Two gears of a servo turn on one fixed pin, one above the other and at different speeds. Heights count from the floor of the pin's lower socket.

- Brass bushes, bore 2.00 mm, hold it from 0 to 1.5 and from 11.6 to 13.1, where the upper socket ends.
- The lower gear, bore 2.02 mm, sits from 1.5 to 5.1 and turns at up to 3,880 rpm.
- The upper gear, bore 3.00 mm, sits from 5.1 to 11.4 and turns at 266 rpm. Above 9.2 its bore may be slightly closed by a press fit.
- At stall the upper gear pushes sideways with 142 N, centred at 8.0. The lower gear's push is small.

Any looseness shows as play at the steering. The pin is greased, and goes in from above after the lower gear. One per servo, 30,000 a year.

Two bore sizes on one axis call for a stepped pin. Its ends are 1.995 mm, a slip fit in the bushes. The thick part is 2.99 mm, which gives the upper gear 0.01 mm of play.

The thick part runs from 5.2 to 9.0 mm, so it stays clear of the lower gear and ends before the bore closes at 9.2. A cone leads from it to the upper end, over which the gear is slipped. The length of 12.9 mm leaves 0.2 mm in the sockets.

The upper bush takes 142 x 7.3 / 11.6 = 89 N. That bends the thin end, 2.85 mm away at the cone's foot, with 254 N mm: about 325 MPa. Hardened bearing steel has several times that in hand, and its hard surface resists wear.

Both thin ends are extruded from wire in a header, which wastes little steel. After hardening all three diameters are ground together, so they share one axis.

The model, in CadQuery:

```python
"""Centre pin. The lower gear runs below its thick part, the upper gear on it."""

import cadquery as cq

DECK_TOP = 24.5
ENTRY = 0.3
BORE_D = 2
SLIP = 0.005
PIN_D = BORE_D - SLIP
JOURNAL_BORE, JOURNAL_PLAY, JOURNAL_L = 3, 0.01, 3.8  # the upper gear's bore, on the thick part of the pin, which ends short of where a press fit may close the bore
BUSH_L = 1.5
BUSH_SEAT = 1.2
WHEEL_1_T = 1.2
PINION_1_L = 2.4
WHEEL_3_T = 2.2
PINION_3_L = 4.1
END_FLOAT = 0.2
GEAR_1_Z = DECK_TOP + BUSH_L - BUSH_SEAT
GEAR_3_Z = GEAR_1_Z + WHEEL_1_T + PINION_1_L
UPPER_BUSH_Z = GEAR_3_Z + PINION_3_L + WHEEL_3_T + END_FLOAT
PIN_SEAT_Z = UPPER_BUSH_Z + BUSH_L
CENTRE_PIN_Z = DECK_TOP - BUSH_SEAT
CENTRE_PIN_L = PIN_SEAT_Z - END_FLOAT - CENTRE_PIN_Z
JOURNAL_FROM = GEAR_3_Z + END_FLOAT / 2 - CENTRE_PIN_Z


def half_section(points):
    """A closed (radius, height) profile in the XZ plane, to revolve."""
    return cq.Workplane("XZ").polyline(points).close()


def pin(d, length):
    return cq.Workplane("XY").circle(d / 2).extrude(length).edges("%CIRCLE").chamfer(ENTRY)


r, top = (JOURNAL_BORE - JOURNAL_PLAY) / 2, JOURNAL_FROM + JOURNAL_L
journal = half_section(
    [(0, JOURNAL_FROM), (r, JOURNAL_FROM), (r, top), (0, top + r)]
).revolve(360, (0, 0, 0), (0, 1, 0))

result = pin(PIN_D, CENTRE_PIN_L).union(journal)
```
